Balls of 6.35 mm run off the end of a ball screw's loaded track and must be led up, across and down to its other end, in either direction. Design the piece that picks them up and carries the inner side of their path.

Heights are from the screw axis; plan positions (x along it, y to the left) are from the middle of the return.
- Track ends: at axis height, at ±(12.5, 16.88). The balls leave upwards, leaning outwards 5.4° along the axis.
- Shaft: 32 mm, its groove fitting balls on a 33.75 mm circle. It turns and must not be touched.
- Body: 10 mm holes at ±(13.35, 16.88), floors at 4 mm with 7.3 mm ball mouths at ±(12.9, 16.88); between them a 10 mm round-bottomed slot, lowest at 21.5 mm. Around holes and slot the body's top is flat, at 24 mm.
- Cover: forms the outer half of a 7 mm passage, with 10 mm bends from 16.5 mm up to a bridge centred at 26.5 mm. Two 2.58 mm pegs at ±(-1.27, 10.89), ending 24.2 mm up.
- Ball speed about 1.15 m/s; up to 70 °C; 40,000 a year.

Two tubular legs joined by an open channel follow the path, with the cover closing the channel. It is moulded in acetal, which slides well on steel. The two mould halves share the slanted part of each leg's bore, so no side core is needed.

The legs are 9.8 mm at the top, drafted 0.6°, and end 0.2 mm above the hole floors. Each bore starts at 7.3 mm to match the steel, narrows to 6.8 mm within 1 mm, and leans with the ball's tangent up to 9 mm. It then straightens and opens to 7 mm. The lean leaves only about 0.7 mm of wall on one side of the mouth.

A ball may follow the shaft instead of the tangent, so each leg has a tongue dipping into the shaft's groove. It clears the shaft by 0.3 mm, and its nose is rounded.

The channel wall is 1.4 mm. Two ears, 2 mm thick, have 2.5 mm holes that grip the cover's pegs.

CAD program (CadQuery, mm):

```python
"""Inner guide. Origin and heights are the brief's, but x is turned 53.5 degrees from the screw axis towards the brief's y."""

from math import atan2, degrees, hypot, pi
import cadquery as cq

SHAFT_D = 32
LEAD = 10
BALL_D = 6.35
BALL_CIRCLE = 33.75
TURNS = 2.5
LENGTH = 95
SEAT_D, SEAT_PLAY, PASSAGE_D, BRIDGE_Z, BEND_R = 10, 0.2, 7, 26.5, 10
KNEE_Z, PICKUP_D = 9, 6.8  # up to the knee the passage follows the track's tangent, at the lead angle
FLOOR_Z, MOUTH_D, MOUTH_L = 4, 7.3, 1  # steel and guide meet at the leg hole's floor with equal, flared mouths
SHAFT_GAP, TONGUE_Z, TONGUE_R, TONGUE_EDGE_R = 0.3, 6.4, 3, 0.3
PEG_U = 8
PEG_V = 7.5
PEG_D = 2.5
EAR_D = 5.5
EAR_T = 2
LEG_DRAFT, DRAFT = 0.6, 1
SKEW = 53.5
TRACK_R = BALL_CIRCLE / 2
BEND_Z = BRIDGE_Z - BEND_R
FOOT_Z = FLOOR_Z + SEAT_PLAY
PICKUP_X, SLOPE = TURNS * LEAD / 2, LEAD / (pi * BALL_CIRCLE)
LEG_X = PICKUP_X + KNEE_Z * SLOPE
LEG_U, LEG_D = hypot(LEG_X, TRACK_R), SEAT_D - SEAT_PLAY
NUT = -SKEW  # angle of the nut's axes, seen from a cap or guide
BRIDGE = NUT + degrees(atan2(TRACK_R, LEG_X))  # x from leg to leg


def track(turns, start=0):
    """The ball centres' helix, from so many turns past the front leg of a cap at the origin."""
    plane = cq.Plane((start * LEAD - PICKUP_X, 0, 0), (0, -1, 0), (1, 0, 0)).rotated((0, 0, 360 * start))
    return cq.Wire.makeHelix(LEAD, turns * LEAD, TRACK_R).moved(plane.location)


def throat(*rings):
    """A bore about the balls' way in the rear leg, through rings of (height, diameter)."""
    wires = [
        cq.Wire.makeCircle(
            d / 2,
            cq.Vector(PICKUP_X + min(z, KNEE_Z) * SLOPE, TRACK_R, z),
            cq.Vector(0, 0, 1),
        )
        for z, d in rings
    ]
    return cq.Workplane(obj=cq.Solid.makeLoft(wires, True))


def pipe(d):
    """A round bar along the bridge and its two bends."""
    straight = (
        cq.Workplane("ZY", origin=(LEG_U - BEND_R, 0, BRIDGE_Z))
        .circle(d / 2)
        .extrude(LEG_U - BEND_R)
    )
    return (
        cq.Workplane("XY", origin=(LEG_U, 0, BEND_Z))
        .circle(d / 2)
        .revolve(90, (-BEND_R, 0, 0), (-BEND_R, -1, 0))
        .union(straight)
        .mirror("YZ", union=True)
        .rotate((0, 0, 0), (0, 0, 1), BRIDGE)
    )


def arch(width=SEAT_D):
    """What lies inside the return path: guide and cap meet on its surface."""
    return (
        cq.Workplane("XY")
        .box(2 * LEG_U, width, 2 * BRIDGE_Z)
        .edges("|Y")
        .fillet(BEND_R)
        .rotate((0, 0, 0), (0, 0, 1), BRIDGE)
    )


def barrel(d):
    """A cylinder about the nut's axis."""
    return cq.Workplane("YZ").circle(d / 2).extrude(LENGTH / 2, both=True)


# Two tubular legs, each with a round-nosed pick-up tongue, and the inner half of the passage between them
way = track(0.2, TURNS)
start, tangent = way.positionAt(0), way.tangentAt(0)
bore = throat((FOOT_Z, MOUTH_D), (FOOT_Z + MOUTH_L, PICKUP_D), (KNEE_Z, PICKUP_D), (BEND_Z, PASSAGE_D))

# what may dip into the shaft's groove
outline = (
    cq.Workplane(cq.Plane(start, tangent, (0, -1, 0)))
    .center(TONGUE_Z + BEND_Z / 2, 0)
    .slot2D(BEND_Z, 2 * TONGUE_R)
    .extrude(SEAT_D)
)
tongue = (
    cq.Workplane(cq.Plane(start, (0, 1, 0), tangent))
    .circle(BALL_D / 2 - SHAFT_GAP)
    .sweep(way, isFrenet=True)
    .intersect(outline)
)

# the leg is drawn in the nut's axes, then turned into place
nose = cq.Vertex.makeVertex(LEG_X, TRACK_R - PICKUP_D / 2, TONGUE_Z)
leg = (
    cq.Workplane("XY", origin=(LEG_X, TRACK_R, BEND_Z))
    .circle(LEG_D / 2)
    .extrude(FOOT_Z - BEND_Z, taper=LEG_DRAFT)
    .cut(bore)
    .cut(barrel(SHAFT_D + 2 * SHAFT_GAP).cut(tongue))
    .edges()
    .sort(lambda e: e.distance(nose))[0]
    .fillet(TONGUE_EDGE_R)
    .rotate((0, 0, 0), (0, 0, 1), NUT)
)

top = cq.Workplane("XY", origin=(0, 0, BRIDGE_Z))
ears = (
    top.pushPoints([(PEG_U, PEG_V / 2), (-PEG_U, -PEG_V / 2)])
    .slot2D(PEG_V + EAR_D, EAR_D, 90)
    .extrude(-EAR_T, taper=DRAFT)
)
guide = (
    pipe(LEG_D)
    .intersect(arch())
    .union(ears)
    .cut(pipe(PASSAGE_D))
    .union(leg)
    .union(leg.rotate((0, 0, 0), (0, 0, 1), 180))
    .copyWorkplane(cq.Workplane("XY", origin=(0, 0, BRIDGE_Z)))
    .pushPoints([(PEG_U, PEG_V), (-PEG_U, -PEG_V)])
    .hole(PEG_D)
)

result = guide
```
